- Job: in a table tennis ball feeder, turn each ball out of a round track into the exit.
- Datum: rotor axis; x right, y rear, z up from the track's floor, in mm.
- Track: radius 69. The exit is 43 wide, centred on x = 0, and leads toward -y.
- Rotor: anticlockwise from above. Its fingers' underside is at z 19.5, and its hub, with a screw in it, reaches 15 from the axis.
- Balls: 40 mm, rolling on the floor, pushed by a finger.
- Load: the motor stalls at 0.75 N m, which is 15 N on a ball 49 from the axis.
- Floor: has clearance holes for 2.9 mm tapping screws from below, at (24.1, -51) and (11.8, -31.5).
- Balls may also ride on top of the rotor, and must not be pinched there.
- 20,000 a year, dry indoor use.

The ball comes from the left and must leave toward -y without meeting the exit's right corner. A curved fin does that. Its hollow face has a radius of 47 mm and ends 0.3 mm inside the exit's wall, so the ball passes the corner.

The fin is 18.5 mm high and clears the fingers by 1 mm. It still meets the ball within 1.5 mm of its middle, so it hardly lifts it. Nothing reaches above the rotor.

Every ball rubs along this face, so I mould it in acetal, which slides well without grease. The wall is 3 mm at its foot. Two bosses, 8 mm high, stand behind it, out of the ball's way. A push of 15 N near the top tips the fin about their outer edge and pulls each screw with about 39 N (15 x 18.5 / 3.6 / 2), which the thread in the boss can hold.

CAD program (CadQuery, mm):

```python
"""Deflector. A fin under the fingers. The track is open above it, since a cover would pinch the balls that ride on the rotor.

The origin is on the rotor's axis, and the track's floor lies at z = 41, not at 0."""

import math
import cadquery as cq

DRAFT = 0.6
WALL = 3  # the fin, at its foot
PLAY = 0.15  # a side, between mouldings that locate each other
TAP_PILOT = 2.3
BOSS_D = 6.6
TRACK_Z = 41
TRACK_R = 69
TURN_AT, TURN_R, TURN = (-25.7, -69), 47, (0, 60)  # the deflector's curve, which leads a ball out of the track and past the exit's corner
DEFLECTOR_SCREWS = [(24.1, -51), (11.8, -31.5)]
ROTOR_Z = 60.5


def post(d, start, end, at=(0, 0), draft=DRAFT):
    """A round boss or hole, d across at start; it narrows toward end by the draft."""
    length = end - start
    plan = cq.Workplane("XY", origin=(*at, start))
    if not draft:
        return plan.circle(d / 2).extrude(length)
    top = d / 2 - length * math.tan(math.radians(draft))
    return plan.newObject([cq.Solid.makeCone(d / 2, top, length, cq.Vector(*at, start))])


def polar(radius, angle):
    return radius * math.cos(math.radians(angle)), radius * math.sin(math.radians(angle))


def turn_fin(inner, outer, start, end, height):
    """A sector about the turn that leads a ball out; it narrows upward by the draft."""
    origin = (*TURN_AT, TRACK_Z)
    lean = height * math.tan(math.radians(DRAFT))
    ring = (
        cq.Workplane("YZ", origin=origin)
        .polyline([(inner, 0), (outer, 0), (outer - lean, height), (inner + lean, height)])
        .close()
        .revolve(360, (0, 0), (0, 1))
    )
    sector = (
        cq.Workplane("XY", origin=origin)
        .polyline([(0, 0), polar(2 * outer, start), polar(2 * outer, end)])
        .close()
        .extrude(height, taper=DRAFT)
    )
    return ring.intersect(sector)


deflector = turn_fin(TURN_R, TURN_R + WALL, *TURN, ROTOR_Z - 1 - TRACK_Z)
deflector = deflector.intersect(post(2 * (TRACK_R - PLAY), TRACK_Z, ROTOR_Z))
for screw in DEFLECTOR_SCREWS:
    deflector = deflector.union(post(BOSS_D + 0.6, TRACK_Z, TRACK_Z + 8, screw))
    deflector = deflector.cut(post(TAP_PILOT, TRACK_Z, TRACK_Z + 8, screw, draft=0))

result = deflector
```
